- This tank takes at least 62 L of used water below z788 and carries the handle, wheels and dispensers of a hand wash stand.
- Positions are x/y/z in mm: x=0 is the front face, +x the rear, z=0 the floor.
- Front tank: horns at y±160, 50 wide, root z130–180, running back and down at 45° to a square end from x46/z84 to x71/z109. M6 inserts (8x12, flange 11x1.5) at 0/±126/1036. Its back swells 15 within y±110, z50–960.
- Basin hose 26.7, falling back at 45° through 58/0/746; grommet hole 32.
- Outlet facing rearward at 120/0/34; grommet hole 32. Its 31 mm hose is stored upright behind, to z1225, in a clip with rivets 16 apart.
- Axle 12 at x193, z51; wheels 100x36 at y±150.
- Hatch: hole 112.2, four rivets on 130.
- Rivets for towels: y−158/32, z1253/1408. For soap (y/z): 126/1269, 198/1269, 198/1179.
- One person tips and pulls it full.
- Limits: 1,750 high, 550 wide, 300 deep. 2,000 a year.

A seamless body 1,575 mm tall, at this volume, points to rotational moulding in HDPE, with a 4.5 mm wall.

Water pressure would bow the large front and back apart. Three tapered tunnels, 62 mm across at the front, tie them together at heights of 120, 320 and 540 mm. A 16 mm recess in the front takes the neighbour's swelling.

The two sockets follow the horns' 45° line, with under 0.5 mm of play on the bearing face and at least 3 mm elsewhere. The basin hose's grommet faces the same way, so hose and tank go home in one movement.

At the back, a groove 79 mm wide keeps the emptying hose inside the tank's outline. The heel is cut away at 45° from x=162, so it clears the ground when the stand is tipped. The axle snaps into a groove there, and the wheels run in wells 38 mm wide.

A 146 mm wide hand hole sits at the top. The hatch lies on a 45° shoulder.

The model, in CadQuery:

```python
"""Grey tank."""

from math import atan2, cos, radians, sin, sqrt, tan

import cadquery as cq

HEIGHT, WIDTH = 1575, 457
WALL = 4.5  # both tanks
EDGE = 6  # the least corner that tumbling powder fills
POOLING = 1.3  # the melt gathers in outside corners and rounds them so much more within
PIPE_HOLE = 32
RIVET_HOLE = 4.9
M6_INSERT = (6, 12, 8)
SLANT = cq.Vector(-1, 0, 1).normalized()  # the fresh tank slides home along its hooks and its drain hose
HEEL = 162
GREY_SIDE = [(0, 0), (HEEL, 0), (228, 228 - HEEL), (235, 1284, 25), (47, 1472, 25), (47, 1600), (0, 1600)]
SHOULDER_Z = 1490
HAND_HOLE = (73, 1497, 1540, 1549)  # half width, sill, height at the sides and in the middle
KNEE = cq.Vector(14, 0, 790)  # the basin's outlet turns down here
RECESS = (65, 85, 870)  # room for the basin hose: half width, depth, top
SWELL = (110, 16, (50, 960))  # a shallow recess, into which the full fresh tank swells: half width, depth, from and to
INLET = cq.Plane(KNEE - SLANT * 62, (0, 1, 0), SLANT)
GROOVE_X, GROOVE_HALF = 172, 40  # stores the emptying hose
OUTLET_X, OUTLET_Z, OUTLET_ROOF, CLIP_Z, CLIP_PITCH = 120, 34, (170, 260), 1150, 16
TUNNELS, TUNNEL_D, TUNNEL_DRAFT = (120, 320, 540), 64, 4  # from the front to the groove: they tie the two walls against bulging
HATCH, HATCH_HOLE, HATCH_PCD = cq.Plane((112, 0, 1407), (0, 1, 0), (1, 0, 1)), 112.2, 130  # 4 inch hatch
WHEEL_W = 36
TRACK = 300
AXLE_X = 193
AXLE_Z = 51
AXLE_D = 12
AXLE_LIP = 9
HOOK_Y, HOOK_HALF, HOOK_Z, HOOK_REACH = 160, 25, (130, 180), 46  # the foot of the fresh tank hangs on these
HOOK_PLAY, HOOK_LIP = (0.5, 3), 20  # on the bearing face and elsewhere; width of the socket's lip
BOLT_Y = 126
BOLT_Z = 1036
INSERT_FLANGE = (11, 1.5)
TOWEL_AT = (0, -63, 1213)
TRAY_RIVETS = [(y, z) for y in (-95, 95) for z in (40, 195)]
SOAP_AT = (0, 162, 1154)
BRACKET_RIVETS = [(-36, 115), (36, 115), (36, 25)]
X = cq.Vector(1, 0, 0)
SIDES = (-1, 1)


def outline(points):
    """A face through points; a third number rounds that corner."""
    sketch = cq.Sketch().polygon([p[:2] for p in points + points[:1]])
    for u, v, *radius in points:
        if radius:
            corner = cq.selectors.NearestToPointSelector((u, v, 0))
            sketch = sketch.vertices(corner).fillet(radius[0]).reset()
    return sketch


def prism(axis, shape, start, end):
    """A sketch or list of points, in (y, z), (x, z) or (x, y), extruded along axis."""
    plane, origin = {"x": ("YZ", (start, 0, 0)), "y": ("XZ", (0, end, 0)), "z": ("XY", (0, 0, start))}[axis]
    sketch = outline(shape) if isinstance(shape, list) else shape
    return cq.Workplane(plane, origin=origin).placeSketch(sketch).extrude(end - start)


def block(x, y, z):
    size = [abs(b - a) for a, b in (x, y, z)]
    return cq.Workplane("XY", origin=(min(x), min(y), min(z))).box(*size, centered=False)


def rod(at, way, d, length, draft=0):
    at, way = cq.Vector(at), cq.Vector(way)
    if draft:
        return cq.Solid.makeCone(d / 2, d / 2 - length * tan(radians(draft)), length, at, way)
    return cq.Solid.makeCylinder(d / 2, length, at, way)


def arched(half, sill, side, crown, corner):
    """A window with an arched top."""
    wire = (
        cq.Workplane("XY")
        .moveTo(-half, side)
        .lineTo(-half, sill)
        .lineTo(half, sill)
        .lineTo(half, side)
        .threePointArc((0, crown), (-half, side))
        .close()
        .val()
    )
    above_ground = cq.selectors.BoxSelector((-WIDTH, 1, -1), (WIDTH, 2 * HEIGHT, 1))
    return cq.Sketch().face(wire).vertices(above_ground).fillet(corner).reset()


def sharp(part, hollow=False):
    """The edges at which two faces meet at an angle, or only the hollow ones."""
    edges = []
    for edge in part.Edges():
        faces = edge.ancestors(part, "Face").Faces()
        if len(faces) != 2:
            continue
        middle = edge.positionAt(0.5)
        turn = faces[0].normalAt(middle).normalized() - faces[1].normalAt(middle).normalized()
        if turn.Length > 0.1 and (
            not hollow or any(part.isInside(middle + turn.normalized() * (s / 2)) for s in SIDES)
        ):
            edges.append(edge)
    return edges


def coved(blank):
    return blank.fillet(EDGE, sharp(blank, hollow=True)).Solids()[0]


def rounded(coved_blank, outside=EDGE):
    """The outside corners, which run on round the inside ones."""
    return coved_blank.fillet(outside, sharp(coved_blank)).Solids()[0]


def pin(at, size, grow):
    """The domed pin that moulds an insert's socket, or with grow the skin that forms round it."""
    r = size[2] / 2 + grow
    tip = size[1] + r + 0.5
    root = [(0, r + 4), (grow, r + 4), (grow, r, 3)] if grow else [(0, r)]
    profile = outline([(0, 0), *root, (tip, r, r - 0.2), (tip, 0)])
    return cq.Workplane("XZ", origin=at).placeSketch(profile).revolve(360, (0, 0, 0), (1, 0, 0))


def hook(y):
    """The socket for a horn on the fresh tank's back, whose lip lies under it."""
    (low, high), (face, play) = HOOK_Z, HOOK_PLAY
    low, high, reach = low - face, high + 2 * play, HOOK_REACH + play
    root = [(0, low - HOOK_LIP), (HOOK_LIP, low - HOOK_LIP, 15)]
    over = reach + (high - low) / 2
    return prism("y", [(0, high), *root, (reach, low - reach), (over, high - over)], y - HOOK_HALF - play, y + HOOK_HALF + play)


HATCH_RIVETS = [HATCH.toWorldCoords((s * HATCH_PCD / sqrt(8), t * HATCH_PCD / sqrt(8))) for s in SIDES for t in SIDES]
TANK_INSERTS = [(0, s * BOLT_Y, BOLT_Z) for s in SIDES]
DISPENSER_RIVETS = [cq.Vector(at) + cq.Vector(0, y, z) for at, spots in ((TOWEL_AT, TRAY_RIVETS), (SOAP_AT, BRACKET_RIVETS)) for y, z in spots]
CLIP_RIVETS = [(GROOVE_X, 0, CLIP_Z + s * CLIP_PITCH / 2) for s in SIDES]
GREY_HOLES = [  # place, way, diameter, depth
    (HATCH.origin, HATCH.zDir * -1, HATCH_HOLE, 8), (INLET.origin, INLET.zDir * -1, PIPE_HOLE, 8), ((OUTLET_X, 0, OUTLET_Z), X * -1, PIPE_HOLE, 8),
    *[(at, HATCH.zDir * -1, RIVET_HOLE, 8) for at in HATCH_RIVETS], *[(at, X, RIVET_HOLE, 8) for at in DISPENSER_RIVETS],
    *[(at, X * -1, RIVET_HOLE, 8) for at in CLIP_RIVETS]]


def axle_seat():
    """A groove in the heel whose round lips snap over the axle."""
    r, deep = AXLE_D / 2 + 0.1, (HEEL - AXLE_X + AXLE_Z) / sqrt(2)
    u = deep - AXLE_LIP
    v = sqrt((r + AXLE_LIP) ** 2 - u**2)
    # the seat touches each lip at (tu, tv), and (mu, mv) is halfway along the lip
    tu, tv = u * r / (r + AXLE_LIP), v * r / (r + AXLE_LIP)
    half_angle = atan2(v, u) / 2
    mu, mv = u + AXLE_LIP * sin(half_angle), v - AXLE_LIP * cos(half_angle)
    return (
        cq.Workplane(cq.Plane((AXLE_X, TRACK / 2, AXLE_Z), (1, 0, -1), (0, -1, 0)))
        .moveTo(deep + 1, -v)
        .lineTo(deep + 1, v)
        .lineTo(deep, v)
        .threePointArc((mu, mv), (tu, tv))
        .threePointArc((-r, 0), (tu, -tv))
        .threePointArc((mu, -mv), (deep, -v))
        .close()
        .extrude(TRACK)
    )


def grey_blank():
    half, depth, top = RECESS
    groove = prism("z", [(OUTLET_X, GROOVE_HALF - 6), (250, GROOVE_HALF), (250, -GROOVE_HALF), (OUTLET_X, 6 - GROOVE_HALF)], -1, HEIGHT)
    groove = groove.intersect(prism("y", [(OUTLET_X, -1), (OUTLET_X, OUTLET_ROOF[0], 40), (GROOVE_X, OUTLET_ROOF[1], 40), (GROOVE_X, HEIGHT), (250, HEIGHT), (250, -1)], -WIDTH, WIDTH))
    # the recess stands on the slanting face of the inlet
    floor = INLET.origin.z - INLET.origin.x
    recess = prism("z", [(-1, half), (depth, half - 4), (depth, 4 - half), (-1, -half)], 0, top)
    recess = recess.intersect(prism("y", [(-5, floor - 5), (depth + 5, floor + depth + 5), (depth + 5, top + 5), (-5, top + 5)], -WIDTH, WIDTH))
    body = (
        prism("y", GREY_SIDE, -WIDTH, WIDTH)
        .intersect(prism("x", arched(WIDTH / 2, 0, SHOULDER_Z, HEIGHT, 20), -1, WIDTH))
        .cut(axle_seat())
        .cut(prism("x", arched(*HAND_HOLE, 10), -1, 100))
        .cut(recess)
        .cut(block((0, SWELL[1]), (-SWELL[0], SWELL[0]), SWELL[2]))
        .cut(groove)
    )
    for z in TUNNELS:
        body = body.cut(rod((0, 0, z), X, TUNNEL_D, GROOVE_X + 1, TUNNEL_DRAFT))
    for s in SIDES:
        body = body.cut(hook(s * HOOK_Y))
        body = body.cut(block((AXLE_X - 58, 250), (s * (TRACK - WHEEL_W - 2) / 2, s * (TRACK + WHEEL_W + 2) / 2), (-1, AXLE_Z + 58)))
    return body.solids().val()


def grey_cores(grow):
    return [pin(at, M6_INSERT, grow).union(cq.Workplane(obj=rod(at, X, *INSERT_FLANGE))) for at in TANK_INSERTS]


# The inside corners first, then the outside ones
blank = coved(grey_blank())

body = cq.Workplane(obj=rounded(blank))
for core in grey_cores(0):
    body = body.cut(core)

# The room within is bounded by the inner skin of the hollow shape
hollow = rounded(blank, EDGE + POOLING).shell([], -WALL)
skin = min(hollow.Shells(), key=lambda shell: shell.BoundingBox().DiagonalLength)
room = cq.Workplane(obj=cq.Solid.makeSolid(skin))
for core in grey_cores(WALL):
    room = room.cut(core)

holes = cq.Compound.makeCompound(
    [rod(cq.Vector(at) - way.normalized(), way, d, depth + 1) for at, way, d, depth in GREY_HOLES]
)

result = body.cut(room).cut(holes)
```
